Front half of the body of a small spaceman figure that carries a motor-driven camera head. Heights are over the table. The seam is the upright plane through neck and shoulder axes.

- Back half: 4.3 mm sockets for 2 mm screws, ±22.3 mm from the middle at 109 high (bottom 1 mm behind the seam) and ±18 at 77.5 (5 mm behind).
- Neck post: 9 mm, turning; its 12 mm keeper tops out at 112.3 and lifts the 2.5 N figure. The head sweeps down to 116.
- Arm pegs, 98 high: flange 12.4 mm, ending 26.1 from the middle; neck 9.2, with an O-ring of 1.5 mm cord that holds the arm by friction; journal 11.3 from 29.3 outward. A 5 mm wide lug on the flange reaches 8.2 from the axis. Stop the arm 88° forward of hanging.
- Motor can: 24 mm, 80 to 99 high, centred 5.7 left and 4 ahead of the neck.
- Hip keys grip a 1.8 mm shelf at 62 high, 12.5 to 19.5 from the middle. The thighs stand under it, from 10.3 outward through the side walls, and reach 7 ahead of the seam.
- 50,000 a year.

The piece is half of three bearings and one side of a closed box, so I mould it in ABS with 2 mm walls and draw it straight forward from the seam. Neck and shoulder bores are half round, with bevelled edges at the seam.

The neck bore is 9.2 mm, 0.1 mm clear all round. The roof lies about 0.5 mm over the keeper, so the post runs free and touches only when the figure is lifted. The shoulders end at 115 mm, 1 mm under the head.

Each shoulder has a 9.5 mm land that the peg's flange can't pass, then an 11.6 mm bore for journal and friction ring. A rib 2.2 mm above the axis meets the lug at 88°.

The waist bosses reach 5 mm behind the seam. They are 4.1 mm thick at the tip and stay just under 80 mm high, so they pass beneath the motor can. The chest, belly and flank plates stand 0.4 to 1.2 mm proud, with bevelled edges.

CAD program (CadQuery, mm):

```python
"""Torso front."""

import math
import cadquery as cq

DRAFT = 1.0
BOSS_DRAFT = 0.9
RIB_DRAFT = 0.7
LEAST_DRAFT = 0.6
SKIN_DRAFT = 1.5
PLAY, RUNNING_PLAY, LEAD_IN = 0.1, 0.15, 0.3  # play is on each side
PILOT_D = 1.6
PILOT_DEPTH = 5.4
BOSS_D = 4.1
SPIGOT = 1.0
PEG_NECK_D, PEG_BORE_D = 9.2, 11.6
SHOULDER_Z = 98.0
SHOULDER_RANGE = (-45, 70)
STOP_MARGIN = 0.1  # degrees from the end of a range to its stop
ARM_SWING = 18.0
NECK_BORE_D = 9.2
KEEPER_Z = 112.3
TORSO_WALL = 2.0
# height, half width, depth behind, depth in front, fullness
TORSO = ((51, 20.5, 9, 10, 2.6), (57, 23.3, 13.3, 14.5, 2.6), (62, 24.3, 15.8, 17.8, 2.6), (67, 24.4, 16.8, 19.5, 2.6), (71.5, 23.6, 17.3, 20.7, 2.6),
         (78, 24.3, 17.9, 22.3, 2.6), (84.5, 25.6, 18.4, 23.6, 2.6), (90, 28.9, 18.7, 24, 2.5), (95, 30, 18.7, 24, 2.5), (102, 29.9, 18.5, 23, 2.5),
         (107.3, 28.1, 17.7, 20.5, 2.5), (111.7, 24.6, 14.6, 15.7, 2.5), (113.9, 20, 11, 11.2, 2.5), (115, 12, 7.2, 7.2, 2.5))
CROTCH_Z, CROTCH_HALF, GROIN_SLOPE, GROIN_DRAFT = 54.2, 7.5, 24.0, 3.0
BELT_Z, BELT_R, BELT_GROOVE, BELT_DEPTH = 63.4, 49.0, 1.1, 0.9
BUCKLE_Z, BUCKLE_D, BUCKLE_HEIGHT, DIMPLE_D = 64.0, 8.8, 1.4, 4.4  # in front
PLATE_HEIGHT, CHEST_HEIGHT, FLANK_HEIGHT, RIB_HEIGHT = 0.9, 1.2, 0.4, 0.6
BELLY = ((4.6, 89.2), (9.6, 84.6), (8.8, 63.5))  # right half, in front
CHEST = ((4.5, 109.3), (4.5, 91.3), (11.5, 89.6), (20.5, 92), (26.2, 99.5), (24.5, 107), (19, 111.2), (10.5, 112.8))  # in front
FLANK = ((8.6, 88.2), (11.2, 84.8), (10.4, 67), (21, 71.8), (21.8, 84), (20.5, 89))  # the plate under the ribs, in front
SIDE_RIB_X, SIDE_RIB_Z, SIDE_RIB, SIDE_RIB_SLOPE = 15.9, (81, 77.2, 73.4), (7.6, 2.6), 12.0  # in front
TORSO_SCREWS = ((22.3, 109), (-22.3, 109), (18, 77.5), (-18, 77.5))
WAIST_JOINT_Y = -5.0  # the lower wells end behind the pan motor's can
SHOULDER_X, SHOULDER_D = 30.6, 14.0
SHOULDER_PAD_X, SHOULDER_LAND_X, SHOULDER_STEP_X = 26.3, 27.4, 29.3
PEG_FLANGE_D, PEG_FLANGE_THICK, LUG_WIDTH, LUG_REACH = 12.4, 2.6, 5.0, 8.2
HIP_Z, HIP_SHELF, HIP_X = 62.0, 1.8, 9.8
HIP_KEY = (7.0, 7.0)
LIMB_WALL = 1.6
LEG_X = 19.5


def tan(degrees):
    return math.tan(math.radians(degrees))


def both_sides(half):
    """The symmetric outline of which these corners are the right half."""
    return [*((-x, z) for x, z in half), *reversed(half)]


def arch(a, b, rise, fullness, draft):
    """A superelliptic arch from a to b that rises by the vector rise, and leans in from both feet by the draft."""
    middle, out, half = (a + b) * 0.5, (a - b).normalized(), (a - b).Length / 2
    lean = min(tan(draft) * rise.Length, 0.6 * half)
    fine = []
    for k in range(401):
        t = k * math.pi / 400
        h = abs(math.sin(t)) ** (2 / fullness) if 0 < k < 400 else 0
        fine.append(middle + out * ((half - lean * h) * math.copysign(abs(math.cos(t)) ** (2 / fullness), math.cos(t))) + rise * h)
    run = [0.0]
    for p, q in zip(fine, fine[1:]):
        run.append(run[-1] + (q - p).Length)
    points = [a]
    for k in range(1, 12):
        s = run[-1] * k / 12
        i = next(i for i in range(400) if run[i + 1] > s)
        points.append(fine[i] + (fine[i + 1] - fine[i]) * ((s - run[i]) / (run[i + 1] - run[i])))
    points.append(b)
    ways = [(rise * way - out * lean).normalized() * (run[-1] / 12) for way in (1, -1)]
    return cq.Edge.makeSpline(points, tangents=ways, parameters=list(range(13)), scale=False)


def even(rows, step):
    """Rows at even steps, on curves that pass through the given ones and never overshoot them."""
    gaps = [max(math.dist(a[:2], b[:2]), abs(a[2] - b[2])) for a, b in zip(rows, rows[1:])]
    rates = [[(v - u) / h for u, v in zip(a, b)] for a, b, h in zip(rows, rows[1:], gaps)]
    slopes = [rates[0], *([2 * p * q / (p + q) if p * q > 0 else 0 for p, q in zip(a, b)] for a, b in zip(rates, rates[1:])), rates[-1]]
    out, count = [], max(round(sum(gaps) / step), 3)
    for i in range(count + 1):
        s, k = i * sum(gaps) / count, 0
        while k < len(gaps) - 1 and s > gaps[k]:
            s, k = s - gaps[k], k + 1
        t, h = s / gaps[k], gaps[k]
        out.append([(1 + 2 * t) * (1 - t) ** 2 * a + t * (1 - t) ** 2 * h * p + t * t * (3 - 2 * t) * b + t * t * (t - 1) * h * q
                    for a, b, p, q in zip(rows[k], rows[k + 1], slopes[k], slopes[k + 1])])
    return out


def inset(rows, wall):
    """The rows of the room that a wall of that thickness leaves inside, with both ends closed."""
    out, last = [], len(rows) - 1
    for k, (z, half, back, front, fullness) in enumerate(rows):
        before, after = rows[max(k - 1, 0)], rows[min(k + 1, last)]
        slopes = [(after[i] - before[i]) / (after[0] - before[0]) for i in (1, 2, 3)]
        mean = (2 * slopes[0] + slopes[1] + slopes[2]) / 4
        shift = wall * (1 if k == 0 else -1 if k == last else mean / math.hypot(1, mean))
        less = [wall * math.hypot(1, s) - s * shift for s in slopes]
        out.append((z + shift, half - less[0], back - less[1], front - less[2], fullness))
    return out


def torso_body(wall=0.0):
    """The front half of the smooth torso; with a wall, the room inside it, which reaches past the parting."""
    laid, past = even(inset(TORSO, wall) if wall else TORSO, 2.4), 0.3 + wall / 4
    sections = []
    for k, (z, half, _, front, fullness) in enumerate(laid):
        share = k / (len(laid) - 1)
        rising = cq.Vector(0, 1, tan(2.0 * (1 - share) - 2.0 * share ** 2))
        a, b = cq.Vector(-half, 0, z) - rising * past, cq.Vector(half, 0, z) - rising * past
        sections.append(cq.Wire.assembleEdges([arch(a, b, rising * (front + past), fullness, SKIN_DRAFT), cq.Edge.makeLine(b, a)]))
    ahead = cq.Workplane(origin=(0, -wall / 8, 85)).box(100, 60, 100, centered=(True, False, True))
    return cq.Workplane(obj=cq.Solid.makeLoft(sections)).intersect(ahead)


def slab(x0, x1, z0, z1, draft=DRAFT, start=0.0, reach=30.0):
    """A drafted block with sharp corners, that runs out to the front."""
    less = 2 * (reach - start) * tan(draft)
    return (
        cq.Workplane("ZX", origin=((x0 + x1) / 2, start, (z0 + z1) / 2))
        .rect(z1 - z0, x1 - x0)
        .workplane(offset=reach - start)
        .rect(z1 - z0 - less, x1 - x0 - less)
        .loft(ruled=True)
    )


def seam_lead_in(plane, diameter, length):
    """Bevels both edges of a bore that the seam splits, along the plane's z; the seam lies along its x."""
    reach = diameter / 2 + LEAD_IN
    x, y = reach - diameter / 8, diameter / 4
    return cq.Workplane(plane).polyline([(reach, 0), (x, y), (-x, y), (-reach, 0), (-x, -y), (x, -y)]).close().extrude(length)


def cones(joints, foot, top, length):
    """Cones that run to the front from the joints."""
    cone = cq.Solid.makeCone(foot, top, length).rotate(cq.Vector(0, 0, 0), cq.Vector(1, 0, 0), -90)
    return cq.Workplane().pushPoints(joints).eachpoint(lambda place: cone.moved(place))


def bosses(joints, length):
    return cones(joints, BOSS_D / 2, BOSS_D / 2 + length * tan(BOSS_DRAFT), length)


def pilot_holes(joints, depth=PILOT_DEPTH):
    """Drafted, and of the pilot's size halfway down the thread."""
    mouth = PILOT_D / 2 + PILOT_DEPTH / 2 * tan(DRAFT)
    return cones(joints, mouth, mouth - depth * tan(DRAFT), depth)


UPPER_JOINTS = [(x, -SPIGOT, z) for x, z in TORSO_SCREWS[:2]]
WAIST_JOINTS = [(x, WAIST_JOINT_Y, z) for x, z in TORSO_SCREWS[2:]]


def above_groin(wall=0.0):
    rise = wall / math.cos(math.radians(GROIN_SLOPE))
    outline = both_sides([(CROTCH_HALF, CROTCH_Z + rise), (40, CROTCH_Z + rise + (40 - CROTCH_HALF) * tan(GROIN_SLOPE)), (40, 130)])
    return cq.Workplane("ZX", origin=(0, -1, 0)).polyline([(z, x) for x, z in outline]).close().extrude(31, taper=GROIN_DRAFT)


def torso_openings():
    """Neck bore, shoulder bores and the notches for the thighs and their keys."""
    land = PEG_NECK_D / 2 + RUNNING_PLAY
    bore = [(SHOULDER_PAD_X - 0.5, 0), (SHOULDER_PAD_X - 0.5, land), (SHOULDER_LAND_X, land), (SHOULDER_LAND_X, PEG_BORE_D / 2),
            (SHOULDER_X + 0.2, PEG_BORE_D / 2), (SHOULDER_X + 0.6, 0)]
    seam = cq.Plane(origin=(SHOULDER_LAND_X, 0, SHOULDER_Z), xDir=(0, 0, 1), normal=(1, 0, 0))
    neck = cq.Plane(origin=(0, 0, KEEPER_Z - 1), xDir=(0, -1, 0), normal=(0, 0, 1))
    return (
        cq.Workplane("XY", origin=(0, 0, SHOULDER_Z))
        .polyline([(x, -r) for x, r in bore]).close()
        .revolve(360, (0, 0, 0), (1, 0, 0))
        .union(seam_lead_in(seam, PEG_BORE_D, SHOULDER_STEP_X - SHOULDER_LAND_X + 0.3))
        .union(slab(LEG_X - HIP_KEY[0] - PLAY - LEAD_IN, LEG_X + PLAY + LEAD_IN, HIP_Z - 1.5, HIP_Z + HIP_SHELF + 1.5, draft=25, reach=1))
        .union(slab(LEG_X - HIP_KEY[0] - PLAY, LEG_X + PLAY, HIP_Z - 1, HIP_Z + HIP_SHELF + 1, draft=RIB_DRAFT, start=-1, reach=HIP_KEY[1] / 2 + PLAY))
        .union(slab(LEG_X - 4, 27, CROTCH_Z, HIP_Z - 0.03, start=-1, reach=10.2))
        .mirror("YZ", union=True)
        .union(cq.Workplane(neck).circle(NECK_BORE_D / 2).extrude(5))
        .union(seam_lead_in(cq.Plane.XY(origin=(0, 0, KEEPER_Z - 1)), NECK_BORE_D, 5))
    )


def rounded(outline, corner):
    """The edges of a counterclockwise outline with rounded corners, in order."""
    points = [cq.Vector(x, z, 0) for x, z in outline]
    bends = []
    for before, at, after in zip(points[-1:] + points[:-1], points, points[1:] + points[:1]):
        come, go = (at - before).normalized(), (after - at).normalized()
        cut = corner * math.tan(come.getAngle(go) / 2)
        bends.append((at - come * cut, come, at + go * cut))
    edges = []
    for (start, way, end), following in zip(bends, bends[1:] + bends[:1]):
        edges += [cq.Edge.makeTangentArc(start, way, end), cq.Edge.makeLine(end, following[0])]
    return edges


def relief(skin, height, outline, corner, base=0.0):
    """A plate with bevelled edges that stands proud of the torso's skin, or of a plate of that height."""
    edges = rounded(outline, corner)

    def skin_y(x, z):
        inside = cq.Edge.makeLine(cq.Vector(x, 1, z), cq.Vector(x, 40, z)).intersect(skin.val())
        return max(v.Y for v in inside.Vertices())

    def rim(grow, lift=0.0, level=None):
        runs = []
        for edge in edges:
            run = []
            for t in [0, 0.25, 0.5, 0.75] if edge.Length() > 2.5 else [0, 0.5]:
                p = edge.positionAt(t) + edge.tangentAt(t).cross(cq.Vector(0, 0, 1)) * grow
                run.append(cq.Vector(p.x, level or lift + skin_y(p.x, p.y), p.y))
            runs.append(run)
        return cq.Wire.assembleEdges([
            cq.Edge.makeSpline(run + following[:1], parameters=[k / len(run) for k in range(len(run) + 1)])
            for run, following in zip(runs, runs[1:] + runs[:1])
        ])

    foot, crown = 0.3 * height, -1.3 * height
    rims = [rim(foot, level=2), rim(foot, base - 0.3 * height), rim(crown, base + 1.3 * height), rim(crown, level=30)]
    return cq.Workplane(obj=cq.Solid.makeLoft(rims, True)).intersect(skin.translate((0, base + height, 0)))


def torso_half(skin, plates):
    """The outside with its plates, less the room with all that both halves share."""
    belt_centre = BELT_Z + BELT_R
    belt = (
        cq.Workplane("YZ")
        .polyline([(y, BELT_Z + s * (BELT_GROOVE / 2 + y * tan(DRAFT))) for y, s in ((-1, 1), (26, 1), (26, -1), (-1, -1))]).close()
        .revolve(70, (0, belt_centre, 0), (1, belt_centre, 0))
        .rotate((0, 0, belt_centre), (0, 1, belt_centre), -35)
        .cut(torso_body(BELT_DEPTH))
    )
    swing = math.radians(ARM_SWING + SHOULDER_RANGE[1] + STOP_MARGIN)
    touch = LUG_REACH - 1
    stop_y = touch * math.sin(swing) + LUG_WIDTH / 2 * math.cos(swing)
    stop_z = SHOULDER_Z - touch * math.cos(swing) + LUG_WIDTH / 2 * math.sin(swing)
    fittings = (
        slab(SHOULDER_PAD_X, 33, SHOULDER_Z - PEG_BORE_D / 2 - 1.6, SHOULDER_Z + PEG_BORE_D / 2 + 1.6, draft=-RIB_DRAFT, start=-1)
        .union(slab(SHOULDER_PAD_X - PEG_FLANGE_THICK, SHOULDER_PAD_X + 1, stop_z - 0.02, stop_z + 1.8,
                    draft=-RIB_DRAFT, start=min(abs(stop_y), PEG_FLANGE_D / 2 + 0.4), reach=20))
        .union(slab(HIP_X - LIMB_WALL, 30, CROTCH_Z - 6, HIP_Z + HIP_SHELF, draft=-RIB_DRAFT, start=-1))
        .mirror("YZ", union=True)
        .union(bosses(UPPER_JOINTS + WAIST_JOINTS, 28))
    )
    inside = torso_body(TORSO_WALL)
    room = inside.intersect(above_groin(TORSO_WALL)).cut(fittings)
    pockets = (
        slab(HIP_X, 30, CROTCH_Z - 2, HIP_Z, draft=LEAST_DRAFT, start=-1)
        .mirror("YZ", union=True)
        .intersect(inside)
    )
    shoulder = [(26, 0), (26, SHOULDER_D / 2), (SHOULDER_X - 0.25, SHOULDER_D / 2), (SHOULDER_X, PEG_NECK_D / 2), (SHOULDER_X, 0)]
    shoulders = (
        cq.Workplane("XZ", origin=(0, 0, SHOULDER_Z))
        .polyline([(x, -r) for x, r in shoulder]).close()
        .revolve(180, (0, 0, 0), (1, 0, 0))
        .mirror("YZ", union=True)
    )
    half = skin.intersect(above_groin()).union(shoulders)
    for plate in plates:
        half = half.union(plate)
    return half.cut(belt).cut(room).cut(pockets).cut(torso_openings())


skin = torso_body()
length, width = SIDE_RIB
plates = [
    relief(skin, CHEST_HEIGHT, CHEST, 3.5).mirror("YZ", union=True),
    relief(skin, PLATE_HEIGHT, both_sides(BELLY), 1.4),
    relief(skin, FLANK_HEIGHT, FLANK, 0.8).mirror("YZ", union=True),
]
for z in SIDE_RIB_Z:
    corners = [(-length / 2, -width / 2), (length / 2, -width / 2), (length / 2, width / 2), (-length / 2, width / 2)]
    rib = [(SIDE_RIB_X + u, z + v + u * tan(SIDE_RIB_SLOPE)) for u, v in corners]
    plates.append(relief(skin, RIB_HEIGHT, rib, 0.9, FLANK_HEIGHT).mirror("YZ", union=True))

buckle = (
    cq.Workplane(obj=cq.Solid.makeCone(BUCKLE_D / 2 + 2, BUCKLE_D / 2 - 0.5, 24, cq.Vector(0, 0, BUCKLE_Z), cq.Vector(0, 1, 0)))
    .intersect(skin.translate((0, BUCKLE_HEIGHT, 0)))
    .cut(torso_body(TORSO_WALL - 0.6))
)
front = (
    torso_half(skin, plates)
    .union(buckle)
    .cut(cq.Workplane(origin=(0, 22.3, BUCKLE_Z - 1)).sphere(DIMPLE_D * 0.75))
    .union(bosses(UPPER_JOINTS, SPIGOT))
    .union(bosses(WAIST_JOINTS, -WAIST_JOINT_Y))
    .cut(pilot_holes(UPPER_JOINTS))
    .cut(pilot_holes(WAIST_JOINTS, 16))
)

result = front
```
